The plastic rear wall of a machine guard stands 93.5 mm behind a steel tower post and has to be held at exactly that distance at two points. At each, an M6 screw comes through the post and reaches 15 mm past its face, another comes through the wall and reaches 14 mm past the wall's inner face, and an 18 mm hole in the sheet that covers the post gives the only way through. A person leaning on the guard puts 150 N sideways on the wall end; the place is wiped daily, and 24 are made a year.

A plain round bar does this. I turn it from 16 mm 304 bar, 93.5 mm long, which passes the 18 mm hole with 1 mm to spare all round. Both ends are faced square, because they set the wall's distance and keep it parallel to the post.

Each end has an M6 thread 18 mm deep, so neither screw bottoms before it clamps. The side load gives 150 × 93.5 = 14 N m at the post. Across the threaded section that is 14,000 / 394 = 36 MPa. To keep the end face from tilting, the screw at the post must press all of its 173 mm² with as much as the bending takes off at the rim: 14,000 × 173 / 394 = 6150 N. A stainless M6 of class 70 yields at about 9000 N, so it can do this, but only when it is drawn up to about 0.2 × 6 × 6150 = 7400 N mm, or 7.4 N m. A thinner bar would have a smaller face and ask more of the screw.

CAD program (build123d, mm):

```python
"""Guard stay."""

from functools import cache
from build123d import *

PANEL = 1.5
TOWER_BACK = 880
GUARD_T = 8
GUARD_D = 980
STAY_D = 16
STAY_L = GUARD_D - GUARD_T - TOWER_BACK + PANEL
PITCH = {3: 0.5, 4: 0.7, 5: 0.8, 6: 1, 8: 1.25, 10: 1.5, 12: 1.75}
PZ = (0, 0, 1)
NZ = (0, 0, -1)
UP, DOWN, CUT = (Align.CENTER, Align.CENTER, Align.MIN), (Align.CENTER, Align.CENTER, Align.MAX), Mode.SUBTRACT


def facing(way, points):
    """Places at the points, with +z along way: the mouths of holes, and the screws in them."""
    return [Location(Plane(p, z_dir=way)) for p in points]


def level(z, points):
    return [(x, y, z) for x, y in points]


def drill(way, points, d, depth):
    with Locations(*facing(way, points)):
        Cylinder(d / 2, depth, align=DOWN, mode=CUT)


def tap(way, points, d, depth):
    """A blind thread, with the core hole three pitches deeper."""
    drill(way, points, d, depth)
    drill(way, points, round(d - PITCH[d], 1), depth + 3 * PITCH[d])


def round_bar(d, z0, z1, at=((0, 0),), mode=Mode.ADD):
    with Locations(*level(min(z0, z1), at)):
        Cylinder(d / 2, abs(z1 - z0), align=UP, mode=mode)


@cache
def make_guard_stay():
    with BuildPart() as stay:
        round_bar(STAY_D, 0, STAY_L)
        tap(PZ, [(0, 0, STAY_L)], 6, 18)
        tap(NZ, [(0, 0, 0)], 6, 18)
    return stay.part


result = make_guard_stay()
```
